- Sets and holds the distance between a drive pinion and its rack, by pushing the plate that carries the drive.
- Datum: x = 0 at that plate's edge in its middle position, y = 0 at the edge's middle, z = 0 on the carriage's milled seat.
- Drive plate: 24 thick, lies on the seat, moves 4 either way along x while it is set. It must also be kept square to the rack.
- Carriage: M8 threads, 24 deep, at x = -14.5, y = ±48.
- The milled seat ends at x = -26.5.
- A sheet hood, fixed to the drive plate after setting, has its wall's outer face at x = -2.5, from z = 11 upward. It is open between y = ±55, up to z = 56.
- The gear teeth push the plate towards the block with up to 3.1 kN.
- Set once with hand tools, then locked. 200 a year.

Squareness calls for two pushing points, so the block carries two M10 screws, at y = ±30. Both pass through the hood's opening. They meet the plate's edge at a height of 16, within its 24, and lock nuts on the outside hold the setting.

A sawn piece of bright flat bar, 20 x 40 x 120, needs only four holes. Its 20 mm of width give each M10 thread two diameters of length. It also fits between the seat's edge and the hood, 2 mm clear of the wall. The face stands 4.5 mm from the plate, so the plate can move its full 4 mm while it is set; with the hood on, 2 mm towards the block remain.

Two M8 screws hold it down through holes of 9 at y = ±48, outside the push screws and clear of them. The teeth's 3.1 kN at a height of 16 try to tip it with 50 N m. Over half its width, that loads each M8 with 2.5 kN. The block is tumbled and blackened.

CAD program (build123d, mm):

```python
"""Push block. The origin is the block's centre, which lies at x = -14.5, y = 0, z = 20 from the brief's datum; the axes point the same way."""

from collections import defaultdict, namedtuple
from build123d import *

PLATE_T = 25
PLATE_LOW = 315
PLATE_TOP = PLATE_LOW + PLATE_T
DRIVE_SEAT_DEPTH = 1
SLIDE_LOW = PLATE_TOP - DRIVE_SEAT_DEPTH
PUSH_W = 20
PUSH_H = 40
PUSH_L = 120
PUSH_SCREWS = 60
PUSH_BOLTS = 96
PUSH_Z = 355
COARSE = {4: 0.7, 5: 0.8, 6: 1, 8: 1.25, 10: 1.5, 12: 1.75, 16: 2}
CLEAR = {4: 4.5, 5: 5.5, 6: 6.6, 8: 9, 10: 11, 12: 13.5, 16: 18}
DOWN = (0, 0, -1)
RIGHT = (1, 0, 0)
FAR = (0, 1, 0)
ON_BASE = (Align.CENTER, Align.CENTER, Align.MIN)
Bore = namedtuple("Bore", "at along d depth kind pitch", defaults=("clear", None))


def row(count, pitch, middle=0):
    return [middle + (k - (count - 1) / 2) * pitch for k in range(count)]


def facing(at, way):
    """A place whose z axis points that way."""
    return Location(Plane(at, x_dir=FAR if way[0] else RIGHT, z_dir=way))


def drill(bores):
    """Cuts the bores from the part that is being built."""
    alike = defaultdict(list)
    for bore in bores:
        alike[bore.d, bore.depth, bore.kind].append(facing(bore.at, bore.along))
    for (d, depth, kind), places in alike.items():
        with Locations(*places):
            Cylinder(d / 2, depth, align=ON_BASE, mode=Mode.SUBTRACT)
            if kind == "blind":
                Cylinder((d - COARSE[d]) / 2, depth + 3 * COARSE[d], align=ON_BASE, mode=Mode.SUBTRACT)


PUSH_BORES = [*(Bore((0, y, PUSH_H / 2), DOWN, CLEAR[8], PUSH_H) for y in row(2, PUSH_BOLTS)),
              *(Bore((-PUSH_W / 2, y, PUSH_Z - SLIDE_LOW - PUSH_H / 2), RIGHT, 10, PUSH_W, "tapped") for y in row(2, PUSH_SCREWS))]

with BuildPart() as block:
    Box(PUSH_W, PUSH_L, PUSH_H)
    drill(PUSH_BORES)

result = block.part
```
